This is the central block of a horizontal model engine: it holds the cylinder and, above it, the two crankshaft bearings. With the datum at the middle of its underside, the cylinder's barrel, 23.06 mm across and 25.5 mm long up to a shoulder, is pressed in along x with its axis 14 mm up. Below stand two rails 4.76 mm thick, their outer faces 28 mm apart; at y = ±11.6 each gives an M2.5 screw at x = 0, reaching 4 mm in, and 2 mm dowels at x = ±7, standing 3 mm in. On top, 27 mm up and flush with the rails, sit two bearing housings 21 mm long, each with a 2.98 × 2 mm spigot at x = 0 and M2.5 screws at x = ±6.5 that reach 4 mm in. A push on the flywheel loads each bearing with 63 N. The yearly need is 1,000, and the sides are on show.

The barrel, rails and housings all take their position from this piece, so it is one solid milled from 6061 aluminium: 21 × 28 × 27 mm, with flat faces for the vise. It is then polished and anodised gold. The length matches the housings and lets the barrel stand 4.5 mm out.

A plain 23 mm bore gives the barrel a 0.06 mm press fit. It leaves 2.5 mm of wall at the sides and below, and 1.5 mm above.

The threads therefore go into the corners beside the bore. They are 4.8 mm deep for 4 mm of screw, and the upper ones still keep 1.7 mm from the bore. Screws in clearance holes would not line up two bearings, so a 3 mm hole, 2.5 mm deep, locates each housing's spigot. The dowel holes are 1.98 mm, so the pins press in here and slip into the rails.

CAD program (OpenSCAD, mm):

```openscad
/* Block. */

$fn = 96;

PLATE = 4.76;
DOWEL_D = 2;
DOWEL_PITCH = 14;
DOWEL_DEPTH = 3.5;
BLOCK_L = 21;
BLOCK_W = 28;
BLOCK_H = 27;
AXIS_H = 14;  // cylinder axis above the rails
HOUSING_PITCH = 13;
SPIGOT_D = 3;
SPIGOT_DEPTH = 2.5;
BLOCK_TAP = 4.8;
BARREL_D = 23;
PRESS = 0.02;
SIDE = BLOCK_W / 2;
SCREW_Y = SIDE - PLATE / 2;
BLOCK_SCREWS = [for (y = [-SCREW_Y, SCREW_Y]) [0, y]];
DOWELS = [for (y = [-SCREW_Y, SCREW_Y], x = [-DOWEL_PITCH / 2, DOWEL_PITCH / 2]) [x, y]];
HOUSING_SCREWS = [for (y = [-SCREW_Y, SCREW_Y], x = [-HOUSING_PITCH / 2, HOUSING_PITCH / 2]) [x, y]];
SPIGOTS = [for (y = [-SCREW_Y, SCREW_Y]) [0, y]];

eps = 0.01;

module barrel() {
    translate([0, 0, AXIS_H])
        rotate([0, 90, 0])
            cylinder(d = BARREL_D, h = BLOCK_L + 2 * eps, center = true);
}

module top_holes(points, d, depth) {
    for (p = points)
        translate([p[0], p[1], BLOCK_H - depth])
            cylinder(d = d, h = depth + eps);
}

module bottom_holes(points, d, depth) {
    for (p = points)
        translate([p[0], p[1], -eps])
            cylinder(d = d, h = depth + eps);
}

module block() {
    difference() {
        translate([-BLOCK_L / 2, -BLOCK_W / 2, 0])
            cube([BLOCK_L, BLOCK_W, BLOCK_H]);
        barrel();
        top_holes(HOUSING_SCREWS, 2.5, BLOCK_TAP);  // M2.5
        bottom_holes(BLOCK_SCREWS, 2.5, BLOCK_TAP);  // M2.5
        top_holes(SPIGOTS, SPIGOT_D, SPIGOT_DEPTH);
        bottom_holes(DOWELS, DOWEL_D - PRESS, DOWEL_DEPTH);
    }
}

block();
```
